A hand punch is squeezed through two arms, hinged to each other like scissors. This is the arm inside each grip.

- Datum: the hinge, a 5 mm pin. +y points to the jaws, +x outward.
- Both arms share the hinge within a 9.6 mm width.
- A 6 mm pin at (15.5, -27) drives a lever's tail. The arm lies between the tail's walls, 10 mm apart.
- A plastic grip is pushed on from the free end and must not pull off. From y = -65 to -129 its outside is 17 mm thick and spans x = 10 to 28.5.
- The hand presses inward at y = -92: 178 N in use, 400 N in abuse without permanent bend.
- Dry indoor air, damp hands.

Make 200,000 a year, two for each punch.

Two arms share one hinge, so I make each a channel 8.2 mm wide and set it 0.7 mm off the middle. Their walls then interleave with 0.2 mm between them and fill exactly 9.6 mm. Turned over, the same piece serves the other side.

It is 1.2 mm C45, pierced and folded in a progressive die, hardened to 42 HRC and painted. At 400 N the moment at the tail pin is about 400 x 65 mm = 26 Nm, and the arm is 24 mm deep there. It thins to 13 mm at y = -63, where 12 Nm remains. I estimate about 140 MPa there, far below yield at 42 HRC. The holes and the corner where the fold begins will see more, so this needs a test.

Inside the grip the edge tapers by 1.2° to the back, so the grip wedges on. Three barbs, 0.6 mm high, slope toward the free end and catch against pulling off.

The model, in FreeCAD:

```python
"""Handle arm."""

from math import radians, sin, sqrt, tan
import FreeCAD as App
import Part
from FreeCAD import Vector

PLAY = 0.2  # between walls, and on the diameter of a pivot
PIN_D = 6
CENTRE_D = 5
SHEET = 2
NARROW = 14
TAIL_PIN = (15.5, -27)
ARM_SHEET, ARM_R, ARM_BACK, ARM_FOLD = 1.2, 1.8, 24.7, (-23, -131)
ARM_SHIFT = (ARM_SHEET + PLAY) / 2  # each arm lies off the middle, so that their walls interleave
ARM_WIDTH = NARROW - 2 * (SHEET + PLAY + ARM_SHIFT)
ARM_TAPER = 1.2  # degrees between the arm's back and its edge, where the grip is wedged on
BARBS, BARB_H, BARB_L = (-96, -104, -112), 0.6, 4  # on the arm's edge, where they catch in the grip
ARM_EDGE = {y: 13.2 - (y - ARM_FOLD[1]) * tan(radians(ARM_TAPER)) for y in range(ARM_FOLD[1], 0)}
ARM_SIDE = [(20.3, -14, 3), (9, 0, 10), (2.4, 12, 2), (-8.7, -3.2, 2), (4.3, -35.2, 60), (ARM_EDGE[-63], -63, 20),
            *(c for y in BARBS for c in ((ARM_EDGE[y], y, 0), (ARM_EDGE[y] - BARB_H, y, 0.15), (ARM_EDGE[y - BARB_L], y - BARB_L, 0))),
            (ARM_EDGE[ARM_FOLD[1]], ARM_FOLD[1], 2)]


def outline(corners):
    """A flat face through corners (x, y, radius)."""
    points = [Vector(x, y, 0) for x, y, r in corners]
    bends = []  # a sharp corner is one point, a rounded one the three points of its arc
    for i, (x, y, r) in enumerate(corners):
        p = points[i]
        if not r:
            bends.append((p,))
            continue
        u = (points[i - 1] - p).normalize()
        v = (points[(i + 1) % len(points)] - p).normalize()
        half = u.getAngle(v) / 2
        length = r / tan(half)
        middle = (u + v).normalize() * (r / sin(half) - r)
        bends.append((p + u * length, p + middle, p + v * length))
    edges = []
    for i, bend in enumerate(bends):
        edges.append(Part.LineSegment(bends[i - 1][-1], bend[0]).toShape())
        if len(bend) == 3:
            edges.append(Part.Arc(*bend).toShape())
    return Part.Face(Part.Wire(edges))


def channel(back, fold, t, r, width):
    """The web of a folded channel with its two bends."""
    knee, flat = back - r - t, width / 2 - r - t
    outer, inner = (r + t) * sqrt(0.5), r * sqrt(0.5)

    def at(x, z):
        return Vector(x, fold[0], z)

    profile = [
        Part.Arc(at(knee, width / 2), at(knee + outer, flat + outer), at(back, flat)),
        Part.LineSegment(at(back, flat), at(back, -flat)),
        Part.Arc(at(back, -flat), at(knee + outer, -flat - outer), at(knee, -width / 2)),
        Part.LineSegment(at(knee, -width / 2), at(knee, -width / 2 + t)),
        Part.Arc(at(knee, -width / 2 + t), at(knee + inner, -flat - inner), at(back - t, -flat)),
        Part.LineSegment(at(back - t, -flat), at(back - t, flat)),
        Part.Arc(at(back - t, flat), at(knee + inner, flat + inner), at(knee, width / 2 - t)),
        Part.LineSegment(at(knee, width / 2 - t), at(knee, width / 2)),
    ]
    face = Part.Face(Part.Wire([c.toShape() for c in profile]))
    return face.extrude(Vector(0, fold[1] - fold[0], 0))


ARM_KNEE = ARM_BACK - ARM_R - ARM_SHEET  # the line where the bend begins
ARM_WALL = [(ARM_KNEE, ARM_FOLD[0], 0), *ARM_SIDE, (ARM_KNEE, ARM_FOLD[1], 0)]
ARM_HOLES = [((0, 0), CENTRE_D + PLAY), (TAIL_PIN, PIN_D + PLAY)]

wall = outline(ARM_WALL).extrude(Vector(0, 0, ARM_SHEET))
wall.translate(Vector(0, 0, ARM_WIDTH / 2 - ARM_SHEET))
for at, d in ARM_HOLES:
    wall = wall.cut(Part.makeCylinder(d / 2, ARM_WIDTH, Vector(*at, 0)))

arm = channel(ARM_BACK, ARM_FOLD, ARM_SHEET, ARM_R, ARM_WIDTH)
arm = arm.fuse(wall).fuse(wall.mirror(Vector(0, 0, 0), Vector(0, 0, 1))).removeSplitter()

result = arm
Part.show(result)
```
